Please design the outlet end of a glue valve, 300 a year. A needle shuts on its top, glue at 4 bar leaves through it, and a dispensing tip goes on below. Operators take it out with a spanner to clean it.

Heights are from the valve body's underside. The body has an M10 x 1 thread 8.5 mm deep, and a plain 8.4 mm bore from 10.7 to 14.3 mm. Glue must stay out of that thread; we stock 6 x 1.5 mm O-rings. The needle is 3.96 mm with a 90 degree point, and when shut the point's 3 mm section lies at +13.7 mm. It presses with up to 216 N, many times a minute. The tip has a female 6% Luer socket whose mouth sits at -13 mm. Its retaining nut is M9 x 0.75 and covers -7 to -16 mm.

The needle hammers on this part, so I choose 420 stainless, turned from both ends, hardened to 50 HRC and ground in the seat cone. The cone opens a 3 mm bore to 3.6 mm at 45 degrees, matching the needle. Its projected area is 3.1 mm², so 216 N makes 69 MPa.

The O-ring goes ahead of the thread, on an 8.34 mm nose, in a groove 6 mm across and 2 mm wide. The 1.2 mm gap to the body squeezes the 1.5 mm cord by a fifth, and the M10 thread behind it stays dry.

A 13 mm collar seats on the body's underside, with flats 11 mm apart for the spanner. Below it come the M9 thread, ending at -12 mm, and an 8 mm Luer cone from 4.48 to 4 mm. From the body's underside down the bore is 2.5 mm, which leaves 0.75 mm of wall at the cone's end.

CAD program (build123d, mm):

```python
"""Valve seat. The O-ring on its nose keeps the glue from the M10 x 1 thread behind it; below are the tip nut's thread and the Luer cone."""

from build123d import *

CUT = Mode.SUBTRACT
BOTH = (-1, 1)
THREAD_NECK, RUN_OUT = {3: 2.3, 4: 3, 8: 6.8, 9: 7.9, 10: 8.6}, 1.5  # relief behind a turned thread
SEAL_W = 2
SEAT_THREAD = 10
SEAT_THREAD_L = 7
SEAT_SOCKET = 8.4
SEAT_GROOVE = 6
SEAT_SEAL_Z = 12
SEAT_TOP, SEAT_BORE, SEAT_CONE, SEAT_FLATS, SEAT_FLATS_Z = 14, 3, 0.3, 11, -1.5
NOZZLE_D = 13
NOZZLE_HEAD = 5.5
NOZZLE_L = 12
LUER_L = 8
TIP_THREAD = 9


def block(x0, x1, y0, y1, z0, z1, mode=Mode.ADD):
    with Locations(((x0 + x1) / 2, (y0 + y1) / 2, (z0 + z1) / 2)):
        Box(abs(x1 - x0), abs(y1 - y0), abs(z1 - z0), mode=mode)


def profile(points):
    """A face through points (x, y) or (x, y, corner radius)."""
    face = Face(Wire.make_polygon([p[:2] for p in points]))
    for x, y, radius in [p for p in points if len(p) == 3]:
        face = face.fillet_2d(radius, [face.vertices().sort_by_distance((x, y, 0))[0]])
    return face


def turned(points, mode=Mode.ADD):
    """A body of revolution about z through points (radius, z)."""
    revolve(Plane.XZ * profile(points), Axis.Z, mode=mode)


LUER_TIP, LUER_ROOT, LUER_BORE = 4, 4 + 0.06 * LUER_L, 2.5  # ISO 80369-7 male Luer taper


def seat_outline():
    """Its two ends as they are turned, each from the end to the collar."""
    r, nose, body, tip = NOZZLE_D / 2, SEAT_SOCKET / 2 - 0.03, SEAT_THREAD / 2, TIP_THREAD / 2
    return ([(nose - 0.3, SEAT_TOP), (nose, SEAT_TOP - 0.3), (nose, SEAT_THREAD_L), (body, SEAT_THREAD_L + nose - body), (body, 0), (r, 0)],
            [(LUER_TIP / 2, -NOZZLE_L - LUER_L), (LUER_ROOT / 2, -NOZZLE_L), (tip - 0.5, -NOZZLE_L), (tip, 0.5 - NOZZLE_L), (tip, -NOZZLE_HEAD), (r, -NOZZLE_HEAD)])


SEAT_GROOVES = {  # diameter, from, to
    "seal groove": (SEAT_GROOVE, SEAT_SEAL_Z - SEAL_W / 2, SEAT_SEAL_Z + SEAL_W / 2), "thread relief": (THREAD_NECK[SEAT_THREAD], 0, RUN_OUT),
    "nut relief": (THREAD_NECK[TIP_THREAD], -NOZZLE_HEAD - RUN_OUT, -NOZZLE_HEAD),
}

(upper, lower), r = seat_outline(), NOZZLE_D / 2
passage = [(LUER_BORE / 2, -NOZZLE_L - LUER_L), (LUER_BORE / 2, 0.3 * (LUER_BORE - SEAT_BORE)), (SEAT_BORE / 2, 0),
           (SEAT_BORE / 2, SEAT_TOP - SEAT_CONE), (SEAT_BORE / 2 + SEAT_CONE, SEAT_TOP)]
with BuildPart() as piece:
    turned(upper + lower[::-1] + passage)
    for d, z0, z1 in SEAT_GROOVES.values():
        turned([(d / 2, z0), (r, z0), (r, z1), (d / 2, z1)], CUT)
    for s in BOTH:
        block(-r, r, s * SEAT_FLATS / 2, s * r, -NOZZLE_HEAD, SEAT_FLATS_Z, CUT)

result = piece.part
```
